On a folding drone arm, a locking sleeve slides along a round tube. Its outer end is open, and grit could reach the locking ramps inside.

Requirements:
- Close the gap between sleeve and tube. The tube is 16 mm in diameter, on the sleeve's axis.
- The sleeve's end has a recess 35.1 mm in diameter and 2 mm deep; nothing may stand out of it.
- The sleeve turns 90 degrees and slides 184 mm along the tube, by hand.
- Once undone, the sleeve (under 50 g) must stay where it is put, at any angle of the arm.
- Outdoor use: rain, dust and sun.
- Four arms per aircraft, 80,000 pieces a year.

One flat rubber washer can do both jobs, sealing and holding. EPDM stands sun and rain. Because the part is flat, it is cut from sheet on a steel-rule die and needs no mould.

The bore is 15.6 mm, 0.4 mm smaller than the tube. The rubber therefore wipes the tube clean, and its friction holds the light sleeve in place while a hand can still move it. The outside is 35 mm, which drops into the 35.1 mm recess and is glued there, so the washer travels with the sleeve. The washer is 1.5 mm thick. Rubber sheet varies by about 0.2 mm and the glue adds up to 0.1 mm, so even the thickest washer stays 0.2 mm below the recess's rim. A 2 mm washer would leave no room for either, and many would stand out, by as much as 0.3 mm. The thinner washer has a quarter less friction on the tube, roughly 1.9 N instead of 2.5 N, which still holds a sleeve that weighs under 0.5 N.

The part in build123d (millimetres):

```python
"""Sleeve cap. Keeps dirt out of the bayonet; it grips the tube, so that the undone sleeve stays where it is put."""

from build123d import *

TUBE_D = 16


def turned(profile, angle=360, start=0):
    """A profile of (radius, z) revolved about z."""
    return Rot(Z=start) * Solid.revolve(Face(Wire.make_polygon([(r, 0, z) for r, z in profile])), angle, Axis.Z)


def ring(bore, d, z0, z1, angle=360, start=0):
    return turned([(bore / 2, z0), (d / 2, z0), (d / 2, z1), (bore / 2, z1)], angle, start)


SLEEVE_CAP_R = 17.5
SLEEVE_CAP_BORE = TUBE_D - 0.4
SLEEVE_CAP_T = 1.5  # leaves room in the 2 mm recess for the sheet's tolerance and the glue

with BuildPart() as cap:
    add(ring(SLEEVE_CAP_BORE, 2 * SLEEVE_CAP_R, 0, SLEEVE_CAP_T))

result = cap.part
```
